Background: the upper half of a ball launcher turns by hand on top of a tripod column, then is locked. This part is the fixed pivot between them.

Requirements, with heights from the underside of the turning block:
- The block is aluminium, 12 mm thick, with a 12 mm bore. It must turn all round and must not lift off.
- An M4 thumb screw in the block points at the axis, 6 mm up.
- Nothing may stand above the block's top face.
- The tripod hub's top face, 19 mm in diameter, lies 12 mm below the datum and carries the weight.
- The column, a tube of 10 mm bore, ends 14.3 mm below the datum. The hub's hole above it is 10.5 mm.
- Load: 20 N down and a 4 N m bending moment. The machine tips before a push reaches this.
- Dry indoor use; 200 a year.

Every surface is round, so the post is turned from bar in one piece. Steel runs better in the aluminium block than aluminium would, and it resists the thumb screw's tip.

An 18 mm collar, 12 mm high, sets the block's height and carries it on a broad face. Above it the pivot is 11.95 mm in diameter, leaving 0.05 mm of play, and ends 0.5 mm below the block's top. A groove 4.4 mm wide and 10 mm in diameter faces the M4 screw. Tightened, the screw locks the turn. Eased by half a turn, it still sits in the groove and keeps the block on. The groove is only 0.98 mm deep and the screw's pitch is 0.7 mm, so at 1.4 turns the screw is out and the block can lift off. Nothing stops the screw there, so the user's instructions must say half a turn.

The 9.8 mm stem is 28 mm long, of which 25.7 mm is glued in the tube. It is the thinnest section: 4,000 / 92 = 43 MPa, far below the steel's yield. Blackening limits rust.

CAD program (build123d, mm):

```python
"""Pan post."""

from build123d import *

GLUE = 0.2
COLUMN_D = 12
COLUMN_WALL = 1
POST_COLLAR_D, POST_COLLAR_H = 18, 12
POST_D, POST_GROOVE_D, POST_GROOVE_W, PLUG_L = 12, 10, 4.4, 14  # the block's bore, the pivot's groove, and half the stem's length
BLOCK_T = 12
COLUMN_BORE = COLUMN_D - 2 * COLUMN_WALL


def outline(points, plane=Plane.XZ):
    with BuildSketch(plane) as sketch:
        with BuildLine():
            Polyline(*points, close=True)
        make_face()
    return sketch.sketch


def turned(points, mode=Mode.ADD):
    """A body of revolution about z from (radius, height) corners."""
    revolve(outline(points), Axis.Z, mode=mode)


def post_profile():
    stem, r, collar = (COLUMN_BORE - GLUE) / 2, POST_D / 2 - 0.025, POST_COLLAR_D / 2
    low, high, top = (BLOCK_T - POST_GROOVE_W) / 2, (BLOCK_T + POST_GROOVE_W) / 2, BLOCK_T - 0.5
    end = -POST_COLLAR_H - 2 * PLUG_L
    return [(0, end), (stem - 0.5, end), (stem, end + 0.5), (stem, -POST_COLLAR_H), (collar - 0.5, -POST_COLLAR_H), (collar, 0.5 - POST_COLLAR_H), (collar, 0), (r, 0),
            (r, low), (POST_GROOVE_D / 2, low), (POST_GROOVE_D / 2, high), (r, high), (r, top - 0.5), (r - 0.5, top), (0, top)]


with BuildPart() as post:
    turned(post_profile())

result = post.part
```
